Below a rubber sleeve on a quadcopter's motor pod hangs a tube that carries a spray bar of about 0.25 kg when full. This part links sleeve and tube. With the tube's upper end as datum, the tube has a 15.85 mm bore, and a 3.4 mm hole crosses both of its walls 30 mm down. The sleeve is moulded on for the 18 mm above the datum. An 8 mm hose with 1 mm walls runs through to a fitting whose 14 mm collar begins 92 mm down; its 7.5 mm barb points 14 mm upward from there. On half of the pods the cross hole faces 48° to one side of the arm, on the others 48° to the other. The bar must come off with a key. 1,200 a year, wet with spray mix.

The tube should hang without rattling, so the spigot fills it for 91.5 mm. At 15.7 mm it has 0.15 mm of play, which allows less than 0.1° of tilt. It ends 0.5 mm above the fitting's collar.

I turn it from 6061 bar, 109.5 mm long, and drill the 9 mm bore from both ends because it is deep. The hose slides through that bore. Over the barb it would swell to about 9.2 mm, so the bore closes it there and no clip is needed.

Two pairs of M3 cross threads, 48° to either side, let one part serve both hands of pod. They go through the 3.35 mm wall. The upper 18 mm is the rubber's core, left bare, with two grooves 3 mm wide and 1 mm deep.

CAD program (FreeCAD, mm):

```python
"""Stem spigot. z points up, and the tube's upper end, the brief's datum, lies at z = -72. Its two pairs of cross threads serve the two hands of arm, and its bore closes the hose on the fitting's barb."""

import math
import FreeCAD as App
import Part
from FreeCAD import Vector

SIDES = (1, -1)
LEAD_IN = 0.5
BAR_ANGLE = 48
STEM_SLEEVE = (25, 72)
STEM_SPIGOT = 15.7
STEM_BORE = 9
BOND_L, BOND_GROOVES, BOND_GROOVE = 18, (4, 11), (3, 1)  # the sleeve is rubber, bonded over a core at each end
STEM_L = 120
NUB_DROP = 30
LID_SPIGOT = 26
FITTING_COLLAR = (14, 2)
FITTING_PLAY = 0.5


def sin(angle):
    return math.sin(math.radians(angle))


def cos(angle):
    return math.cos(math.radians(angle))


def spin(*corners):
    """Revolves the outline (radius, z) about Z."""
    points = [Vector(x, 0, z) for x, z in corners]
    face = Part.Face(Part.makePolygon(points + points[:1]))
    return face.revolve(Vector(0, 0, 0), Vector(0, 0, 1), 360)


NUB_Z = -STEM_SLEEVE[1] - NUB_DROP
NUBS = [Vector(cos(a), sin(a), 0) for s in SIDES for a in (s * BAR_ANGLE, 180 + s * BAR_ANGLE)]
BAR_Z = -STEM_SLEEVE[1] - STEM_L
SPIGOT_TOP = BOND_L - STEM_SLEEVE[1]
SPIGOT_END = BAR_Z + LID_SPIGOT + FITTING_COLLAR[1] + FITTING_PLAY


def bond_grooves(end, way):
    """Grooves that key the rubber to a core, which runs that way along z from its end."""
    (wide, deep), r = BOND_GROOVE, STEM_SPIGOT / 2
    corners = []
    for start in BOND_GROOVES:
        near, far = end + way * start, end + way * (start + wide)
        corners += [(r, near), (r - deep, near), (r - deep, far), (r, far)]
    return corners


r, way, c = STEM_SPIGOT / 2, STEM_BORE / 2, LEAD_IN
spigot = spin(
    (way, SPIGOT_TOP), (r - c, SPIGOT_TOP), (r, SPIGOT_TOP - c),
    *bond_grooves(SPIGOT_TOP, -1),
    (r, SPIGOT_END + c), (r - c, SPIGOT_END), (way + c, SPIGOT_END), (way, SPIGOT_END + c),
)
for out in NUBS:
    # each hole starts inside the bore and runs out past the wall
    spigot = spigot.cut(Part.makeCylinder(3 / 2, r, Vector(0, 0, NUB_Z) + out, out))

result = spigot
Part.show(result)
```
